Closes a small greased gearbox and holds the outer ends of its shafts. Datum: output axis at (0, 0), housing seam at z = 0, z outward; mm.

- Housing, outside radii: 16.7 at the output axis; 12.4, 14, 16.7 at the pins, in the order below; 9.2 at (54.9, 0.5); 4.4 at the screws. Wall 2, with an inner lip 0.9 thick and 1.2 high.
- Screw pilots, 2.1 across: (-17.4, -5), (3.6, -17.8), (40.6, -9.4), (48.5, 17.5), (4.2, 17.2). Screws 2.6 × 8, heads 4.9 × 2.1.
- Ribbed locating sockets, 2.42 over the ribs, from z = 1.2 to -2.8: (13.3, 13.2), (33.5, -6).
- Fixed 2 mm gear pins, tips at z = 5.2 with a 0.2 chamfer: (43.6, 4.7), (29.2, 8.8), (16.7, -4.2). Gear hubs end at z = 2.9, with gate marks up to 0.5 high within 4.1 across.
- Output shaft: 3 mm journal ending at z = 4.4, in a bush 3 × 5 × 3. The output gear's sleeve ends at z = 0.6, with a gate mark up to 0.5 high within 5.2 across.
- Loads in a stall: 45 N sideways on a pin, 44 N on the bush.
- Household dust; 300,000 a year.

The cover has to keep four axes in line with the housing, so location comes before clamping. Two 2.5 mm pegs crush the sockets' ribs and leave no play; the five screws sit in sunk wells and only clamp.

I mould it in acetal, which serves as a thrust face for the hubs with grease alone. The top is 1.5 mm thick and the walls are 2 mm, drafted 1 degree. A rebate takes the housing's lip with 0.15 mm of play, which makes a stepped path for grease and dust.

The pin tips reach past the top's outer face. Four low round caps, 1.4 mm high, give the sockets and the shaft's end their depth. A pin bears over 1.15 mm, so 45 N gives 45 / (2 × 1.15) = 20 MPa.

Round each socket a boss 6.2 mm across stops the gear after 0.15 mm of end play. A pocket 0.5 mm deep in its face swallows the gate mark, so the gear runs on its moulded face. The bush sits in a ribbed seat, in a boss whose rim stops the output gear's sleeve.

The model, in FreeCAD:

```python
"""Right cover.

Origin on the output axis in the top's outer face, Z outward: the housing seam, the brief's z = 0, is at z = -5 here.
"""

import math

import FreeCAD as App
import Part
from FreeCAD import Vector


def polar(radius, angle, start=(0, 0)):
    return (start[0] + radius * math.cos(math.radians(angle)), start[1] + radius * math.sin(math.radians(angle)))


DRAFT = 1
LEAD_IN = 0.3
INSIDE_R = 0.5
BUSH_RIBS = (8, 0.8, 0.2, 0.1)
MESH_A = (0.5, 10, 38, -20)
MESH_B = (0.6, 14, 36, -16)
MESH_C = (0.8, 13, 32, 46)
MESH_OUT = (0.8, 12, 31, -14)


def pinion_axis(mesh, wheel_axis):
    module, pinion, wheel, direction = mesh
    return polar(module * (pinion + wheel) / 2, direction, wheel_axis)


WHEEL_AT = (0, 0)
C_AT = pinion_axis(MESH_OUT, WHEEL_AT)
B_AT = pinion_axis(MESH_C, C_AT)
A_AT = pinion_axis(MESH_B, B_AT)
MOTOR_AT = pinion_axis(MESH_A, A_AT)
C_WHEEL = (-6.1, -2.1)
OUT_WHEEL = (-14.1, -7)
HUB_TOP = C_WHEEL[1]
SHORT_HUB, LONG_HUB = (-12.3, HUB_TOP), (OUT_WHEEL[0], HUB_TOP)
THRUST_D = 6.2
END_PLAY = 0.15  # each way
GATE_RING, VESTIGE, GATE_CLEAR = 1, 0.5, 0.25  # a gear's disc gate: its width round the bore, the most that the cut leaves, the room beside that
PIN_TOP = 0.2
SHORT_PIN, LONG_PIN = (15, 2.2), (19, 4.3)  # length, and the knurled foot's
GEAR_BORE, PIN_SOCKET = 2.1, 2.1
PINS = [(A_AT, SHORT_HUB, SHORT_PIN), (B_AT, SHORT_HUB, SHORT_PIN), (C_AT, LONG_HUB, LONG_PIN)]
COVER_SCREWS = [(-17.4, -5), (3.6, -17.8), (40.6, -9.4), (48.5, 17.5), (4.2, 17.2)]
EAR_R, EAR_BLEND = 4.4, 1.5
BLENDS = [((-18.3, 0.9), (-15, -10.5)), ((-2.4, -18.3), (8.7, -21)), ((36.3, -13.6), (46.6, -9.9)), ((53.6, 14.4), (43, 20)), ((9.2, 20.6), (-1.7, 18.3))]
EARS = [[(before, -EAR_BLEND), (at, EAR_R), (after, -EAR_BLEND)] for at, (before, after) in zip(COVER_SCREWS, BLENDS)]
WHEEL_LOBE, C_LOBE, B_LOBE, A_LOBE = (WHEEL_AT, 16.7), (C_AT, 16.7), (B_AT, 14), (A_AT, 12.4)
WAIST, NECK = ((43.4, -14.4), -6), [((49.5, -14.2), -6), (MOTOR_AT, 9.2), ((58, 13.5), -4)]
LOBES = [WHEEL_LOBE, C_LOBE, WAIST, *NECK, A_LOBE, B_LOBE]
LOBES_AND_EARS = [WHEEL_LOBE, *EARS[0], WHEEL_LOBE, *EARS[1], C_LOBE, *EARS[2], *NECK, *EARS[3], B_LOBE, *EARS[4]]
WALL, COVER_TOP = 2, 1.5
SEAM = -5
LIP, LIP_HEIGHT, LIP_PLAY = 0.9, 1.2, 0.15
DOWELS = [(13.3, 13.2), (33.5, -6)]  # pegs of the cover, which bring its bush and sockets in line with the housing's
DOWEL_D = 2.5
DOWEL_GRIP = 3
COVER_EDGE = 0.8
CAP_D, CAP_HEIGHT, CAP_EDGE = 7, 1.4, 0.7
WELL_D, WELL_FLOOR = 6.6, -3.5
SCREW_CLEAR = 2.9
COVER_BUSH, COVER_BUSH_TOP = (3, 5, 3), -0.6
COVER_BOSS_D = 7
SHAFT_CLEAR = 0.8
SHAFT_TOP = -0.6
SLEEVE_BORE = 3.2
COVER_BOSS_FOOT = COVER_BUSH_TOP - COVER_BUSH[2] - VESTIGE


def tapered(arcs, start, end, inset=0, draft=DRAFT):
    """A prism that has the arcs' outline at z = start and narrows toward z = end."""
    return Part.makeLoft([lobed(arcs, start, inset), lobed(arcs, end, inset + slope(end - start, draft))], True, True)


def turned(profile, at=(0, 0)):
    """A body of revolution about an upright axis, from (radius, z) points."""
    points = [Vector(r, 0, z) for r, z in profile]
    face = Part.Face(Part.makePolygon(points + points[:1]))
    return face.revolve(Vector(0, 0, 0), Vector(0, 0, 1), 360).translated(Vector(*at, 0))


def slope(height, draft=DRAFT):
    return abs(height) * math.tan(math.radians(draft))


def post(diameter, start, end, at=(0, 0), draft=DRAFT):
    """A drafted boss, or the pin for a drafted hole: the diameter holds at z = start."""
    return turned([(0, start), (diameter / 2, start), (diameter / 2 - slope(end - start, draft), end), (0, end)], at)


def seat(diameter, mouth, foot, at=(0, 0), draft=0):
    """A bore with a lead-in at its mouth."""
    r, inward = diameter / 2, math.copysign(LEAD_IN, foot - mouth)
    return turned([(0, mouth), (r + LEAD_IN, mouth), (r, mouth + inward), (r - slope(foot - mouth, draft), foot), (0, foot)], at)


def ribbed_seat(diameter, mouth, foot, ribs=BUSH_RIBS):
    """A seat whose ribs are crushed by what it takes, so that this has no play and the boss round it is hardly stretched."""
    count, width, crush, clear = ribs
    core = seat(diameter + clear, mouth, foot)
    rib = Part.makeBox(4 * LEAD_IN, width, foot - mouth, Vector(diameter / 2 - 2 * LEAD_IN, -width / 2, mouth))
    for k in range(count):
        core = core.cut(rib.rotated(Vector(0, 0, 0), Vector(0, 0, 1), (k + 0.5) * 360 / count))
    return core.fuse(seat(diameter - crush, mouth, foot)).removeSplitter()


def rounded(core, z):
    """A core with its edges at that height rounded, which leaves a radius in the moulding's inside corners."""
    return core.makeFillet(INSIDE_R, [e for e in core.Edges if abs(e.CenterOfMass.z - z) < 0.01])


def lobed(arcs, z, inset=0):
    """An outline of arcs that are joined by their tangents."""
    circles = [(centre, radius - inset) for centre, radius in arcs]
    normals = [math.degrees(math.atan2(q[1] - p[1], q[0] - p[0]) - math.acos((r - s) / math.dist(p, q)))
               for (p, r), (q, s) in zip(circles, circles[1:] + circles[:1])]
    edges = []
    for k, (centre, radius) in enumerate(circles):
        sweep = (normals[k] - normals[k - 1]) % math.copysign(360, radius)
        edges.append(Part.Arc(*(Vector(*polar(radius, normals[k - 1] + part * sweep, centre), z) for part in (0, 0.5, 1))).toShape())
        after, size = circles[(k + 1) % len(circles)]
        edges.append(Part.LineSegment(Vector(*polar(radius, normals[k], centre), z), Vector(*polar(size, normals[k], after), z)).toShape())
    return Part.Wire(edges)


def gear_room(inset, ear, start, end):
    """The drafted core inside the lobes, which leaves material round the screws."""
    room = tapered(LOBES, start, end, inset)
    return room.cut([post(2 * ear, start, end, at, -DRAFT) for at in COVER_SCREWS]).removeSplitter()


def gate_pocket(bore, face, at=(0, 0)):
    """Room in a thrust boss for what is left of a gear's gate, so that the gear bears on its moulded face."""
    return post(bore + 2 * (GATE_RING + GATE_CLEAR), face, face + VESTIGE, at, 0)


def make_right_cover():
    cover = tapered(LOBES_AND_EARS, SEAM, 0)
    cover = cover.makeFillet(COVER_EDGE, [e for e in cover.Edges if e.CenterOfMass.z > -0.01])
    for at in (WHEEL_AT, A_AT, B_AT, C_AT):
        cap = post(CAP_D, 0, CAP_HEIGHT, at, 5 * DRAFT)
        cap = cap.makeFillet(CAP_EDGE, [e for e in cap.Edges if e.CenterOfMass.z > CAP_HEIGHT - 0.01])
        cover = cover.fuse(cap)
    cover = cover.removeSplitter()
    # Gear room and the rebate for the housing's lip
    cover = cover.cut(rounded(gear_room(WALL, EAR_R, SEAM, -COVER_TOP), -COVER_TOP))
    cover = cover.cut(gear_room(WALL - LIP - LIP_PLAY, EAR_R, SEAM, SEAM + LIP_HEIGHT + LIP_PLAY))
    for at in COVER_SCREWS:
        cover = cover.cut(post(WELL_D, 0, WELL_FLOOR, at))
        cover = cover.cut(post(SCREW_CLEAR, WELL_FLOOR, SEAM, at, 0))
    # Pegs that locate the cover
    r, tip = DOWEL_D / 2, SEAM + LIP_HEIGHT - DOWEL_GRIP
    for at in DOWELS:
        cover = cover.fuse(turned([(0, -COVER_TOP), (r, -COVER_TOP), (r, tip + 2 * LEAD_IN), (r - LEAD_IN, tip), (0, tip)], at))
    # Thrust bosses, with the sockets for the gear pins and the cover bush
    for at, hub, _ in PINS:
        face = hub[1] + END_PLAY
        cover = cover.fuse(post(THRUST_D, -COVER_TOP, face, at)).removeSplitter()
        cover = cover.cut(gate_pocket(GEAR_BORE, face, at))
        cover = cover.cut(seat(PIN_SOCKET, face + VESTIGE, PIN_TOP + END_PLAY, at))
    mouth = COVER_BUSH_TOP - COVER_BUSH[2]
    cover = cover.fuse(post(COVER_BOSS_D, -COVER_TOP, COVER_BOSS_FOOT)).removeSplitter()
    cover = cover.cut(gate_pocket(SLEEVE_BORE, COVER_BOSS_FOOT))
    cover = cover.cut(ribbed_seat(COVER_BUSH[1], mouth, COVER_BUSH_TOP))
    cover = cover.cut(post(COVER_BUSH[0] + SHAFT_CLEAR, COVER_BUSH_TOP, SHAFT_TOP + SHAFT_CLEAR))
    return cover.removeSplitter()


result = make_right_cover()
Part.show(result)
```
